A photocell watches eggs pass on a conveyor. Its small holder needs a firm seat beside the belt, fixed to the frame's side rail.

- The rail's outer face is flat and 50 mm high. It has two M6 threads, one above the other, 15 mm above and 14 mm below its mid-height.
- The holder sits on a level face 53 mm above the rail's mid-height. Its two M4 screws stand 20 and 38 mm out from the rail's face, in line with the M6 threads, and take nuts below.
- Holder and sensor weigh under 0.1 kg, but people lean on such things: allow 50 N downward, 55 mm out from the rail.
- Keep within 60 mm along the rail.
- Damp wiping with cleaner.
- 60 a year.

One bend makes this part: a leg down the rail and a shelf on top. Laser-cut 304 sheet suits the cleaner and needs no tool.

The leg is 76 mm long and 30 mm wide, with two 6.6 mm holes, 38 and 67 mm below the shelf's top. It ends 2 mm above the rail's lower edge. The shelf reaches 55 mm out, 17 mm past the outer screw.

A hand on the shelf's end decides the thickness. 50 N at 53 mm from the leg's middle gives 2650 N mm. The weakest section is the leg at its upper hole, 23.4 mm wide; at 4 mm thick it sees 42 MPa, and stays straight.

The shelf's two 4.5 mm holes are drilled after bending, so the bend's tolerance does not move the sensor toward or away from the belt.

CAD program (FreeCAD, mm):

```python
"""Photocell bracket.

The origin is the bend's outer corner, level with the shelf's top and on the rail's face; x points down and z out from the rail.
The screws' and shelf's heights (Z) are given from the floor, and the rail's face and M4 screws (Y) from the conveyor's middle.
"""

import math

import FreeCAD as App
import Part
from FreeCAD import Vector

X, Y, Z = Vector(1, 0, 0), Vector(0, 1, 0), Vector(0, 0, 1)
CLEAR = {3: 3.4, 4: 4.5, 5: 5.5, 6: 6.6, 8: 9, 10: 10.5}
HALF_WIDTH = 200
BRACKET_T = 4
BRACKET_SCREWS_Z = (740, 711)
CELL_SHELF_Z = 778
CELL_BRACKET = (76, 55, 30)
CELL_SCREWS_Y = (-220, -238)


def drill(shape, places, up, d, depth):
    """Holes into the faces at the places."""
    return shape.cut([Part.makeCylinder(d / 2, depth, place, -up) for place in places])


def angle_section(long, high, t):
    """Sheet with one bend of radius t; the outer corner is the origin."""
    outer_mid = 2 * t * (1 - math.sqrt(0.5))
    inner_mid = 2 * t - t * math.sqrt(0.5)
    inner = Part.Arc(Vector(2 * t, 0, t), Vector(inner_mid, 0, inner_mid), Vector(t, 0, 2 * t))
    outer = Part.Arc(Vector(0, 0, 2 * t), Vector(outer_mid, 0, outer_mid), Vector(2 * t, 0, 0))
    foot = Part.makePolygon([Vector(2 * t, 0, 0), Vector(long, 0, 0), Vector(long, 0, t), Vector(2 * t, 0, t)])
    shelf = Part.makePolygon([Vector(t, 0, 2 * t), Vector(t, 0, high), Vector(0, 0, high), Vector(0, 0, 2 * t)])
    return Part.Face(Part.Wire(foot.Edges + [inner.toShape()] + shelf.Edges + [outer.toShape()]))


def bracket(size, t):
    section = angle_section(size[0], size[1], t)
    return section.translated(Y * (-size[2] / 2)).extrude(Y * size[2])


part = bracket(CELL_BRACKET, BRACKET_T)
part = drill(part, [Vector(CELL_SHELF_Z - z, 0, BRACKET_T) for z in BRACKET_SCREWS_Z], Z, CLEAR[6], BRACKET_T)
part = drill(part, [Vector(0, 0, -HALF_WIDTH - y) for y in CELL_SCREWS_Y], -X, CLEAR[4], BRACKET_T)

result = part
Part.show(result)
```
